A dog kennel's front is clad with upright boards at 87 mm pitch, their outer faces 12.5 mm in front of the frame. This one stands at the doorway's right edge. Take its centre line and foot as datum, with x to the right. The board on its right offers a tongue 4 mm thick and 7 mm long; short boards above and below the doorway, on its left, have grooves 4.5 mm wide and 8 mm deep. The framed opening's edge is at x = 10.5 mm, from 51 to 649 mm up. A casing fitted there later covers 21 mm of the face around the opening. The roof's underside is 768 mm above the foot. Rain and sun reach the board, which may swell by 1.6 mm across its width. 200 a year.

I start from the same moulded spruce stock as ordinary cladding, 12.5 mm thick, and rout the doorway out of its left side. One piece then runs from foot to roof beside the opening, with no joint at the doorway's corners.

The face is 85 mm wide on the 87 mm pitch, which leaves 2 mm for swelling. The tongue is 4 × 7 mm and the groove 4.5 × 8 mm, to match the neighbours. A height of 767 mm stays just under the roof.

The notch stands 2 mm clear of the framed opening, from 49 to 651 mm up, so a swollen board does not press on the casing. A strip 30 mm wide remains beside it, with 22 mm of full thickness before the groove.

A 10 mm cutter cannot leave a square corner, so it runs 5 mm past the notch at top and bottom. The casing hides these run-outs.

The part in OpenSCAD (millimetres):

```openscad
// Right door board.

$fn = 96;

LENGTH = 1500;
WIDTH = 800;
WALL_H = 755;  // height halfway back; the roof falls to the rear
FALL = 2;
SKID_H = 30;
DOOR_W = 320;  // clear
DOOR_H = 590;
TRIM_T = 4;
BOARD_T = 12.5;  // outdoors a board swells by up to 1.6
COVER = 87;
SWELL = 2;
VEE = 1;
GAP = 1;
LONG_BOARDS = 17;
PLAIN_BOARDS = 12;
RUN_GAP = 3;  // between the first front board and the end wall's boards
TONGUE_T = 4;
TONGUE_L = 7;
GROOVE_W = 4.5;
GROOVE_D = 8;
RELIEF = 10;  // cutter's run-out in the doorway's corners, behind the casing
THICK = 30;
DECK_T = 12;
SKIN_T = 9;

// Height of the shut roof's underside.
function top(y) = SKID_H + WALL_H - y * tan(FALL);

FRAME_X = LENGTH / 2 - TRIM_T - BOARD_T;  // outer faces
FRAME_Y = WIDTH / 2 - TRIM_T - BOARD_T;
INNER_X = FRAME_X - THICK;
JOIST_Z = SKID_H + SKIN_T + THICK / 2;
FLOOR = JOIST_Z + THICK / 2 + DECK_T;
OPEN_W = DOOR_W + 2 * TRIM_T;
OPEN_H = DOOR_H + 2 * TRIM_T;
DOOR_X = -INNER_X + THICK + OPEN_W / 2;
FACE = COVER - SWELL;
NOTCH_W = OPEN_W + 2 * SWELL;  // clear of the casing
NOTCH_H = OPEN_H + 2 * SWELL;
FRONT_RUN = [for (k = [0 : LONG_BOARDS - 1]) FRAME_X - RUN_GAP - FACE / 2 - k * COVER];
FRONT_H = round(top(-FRAME_Y) - SKID_H - GAP);

height = FRONT_H;
doorway = DOOR_X - FRONT_RUN[PLAIN_BOARDS];

module tongue() {
    translate([-FACE / 2, 0])
        square([2 * TONGUE_L, TONGUE_T], center = true);
}

module groove() {
    translate([FACE / 2, 0])
        square([2 * GROOVE_D, GROOVE_W], center = true);
}

module notch() {
    translate([doorway, 0, FLOOR - SKID_H + OPEN_H / 2])
        rotate([90, 0, 0])
            linear_extrude(2 * BOARD_T, center = true) {
                square([NOTCH_W, NOTCH_H], center = true);
                hull()
                    for (side = [-1, 1])
                        translate([(NOTCH_W - RELIEF) / 2, side * NOTCH_H / 2])
                            circle(d = RELIEF);
            }
}

module board() {
    hull() {
        square([FACE - 2 * VEE, BOARD_T], center = true);
        square([FACE, BOARD_T - 2 * VEE], center = true);
    }
}

difference() {
    linear_extrude(height)
        difference() {
            union() {
                board();
                tongue();
            }
            groove();
        }
    notch();
}
```
